- Holds the plain bush at one end of a mower's lift shaft. Four in each machine, 600 a year.
- Datum: the inner face of the side rail, at the shaft's axis.
- Bush: 23 mm outside, pressed in. Its flange is 1.5 mm thick, on the side away from the rail, and its barrel reaches 9.5 mm behind the flange.
- The shaft's shoulder stands 11.8 mm from the datum and needs some end play against the flange.
- Two M8 bolts come through the rail from outside, 38 mm before and behind the axis. They stand 10 mm out of its inner face, and no spanner reaches this side.
- Load from the shaft: 1,220 N, any direction across it.
- The shaft has to come out for service.

Thickness comes first. The shoulder leaves 11.8 mm; take off the 1.5 mm flange and some play, and about 10 mm remain. Plate of 9.53 mm holds the full barrel of the bush and leaves 0.8 mm of play at this end.

It also gives the M8 bolts 9.5 mm of thread. The holes are tapped in the plate itself, since nobody can hold a nut there, and undoing two bolts frees this end of the shaft.

The outline is drawn tight around the three holes: 22 mm radius at the bush, 14 mm at the bolts, with at least 10 mm of metal around each. 1,220 N on a 20 mm journal about 9 mm long is 7 MPa, light for a plain bush. S235 is enough. The blank is laser-cut, then the bore is reamed for the press fit, and it is zinc-plated so that the bore keeps its size.

The part in build123d (millimetres):

```python
"""Bush plate."""

import math
from build123d import *

PLATE_T = 9.53
SHAFT_BUSH_D = 23
BUSH_PLATE_BOLT = 38
BOSS_R = 22


def polar(radius, degrees, about=(0, 0)):
    return about[0] + radius * math.cos(math.radians(degrees)), about[1] + radius * math.sin(math.radians(degrees))


def wrap(circles, out=0):
    """The line round circles (x, y, radius), given anticlockwise, as a belt lies; out beyond them."""
    normals = [math.degrees(math.atan2(b[1] - a[1], b[0] - a[0]) - math.acos((a[2] - b[2]) / math.dist(a[:2], b[:2]))) for a, b in zip(circles, [*circles[1:], circles[0]])]
    on = lambda k, angle: polar(circles[k % len(circles)][2] + out, angle, circles[k % len(circles)])
    edges = []
    for k, leaving in enumerate(normals):
        meeting = normals[k - 1]
        edges += [Edge.make_three_point_arc(on(k, meeting), on(k, meeting + (leaving - meeting) % 360 / 2), on(k, leaving)), Edge.make_line(on(k, leaving), on(k + 1, leaving))]
    return Wire(edges)


with BuildPart() as plate:
    with BuildSketch():
        add(Face(wrap([(BUSH_PLATE_BOLT, 0, 14), (0, 0.5, BOSS_R), (-BUSH_PLATE_BOLT, 0, 14), (0, -0.5, BOSS_R)])))
        Circle(SHAFT_BUSH_D / 2, mode=Mode.SUBTRACT)
        with GridLocations(2 * BUSH_PLATE_BOLT, 0, 2, 1):
            Circle(4, mode=Mode.SUBTRACT)
    extrude(amount=PLATE_T)

result = plate.part
```
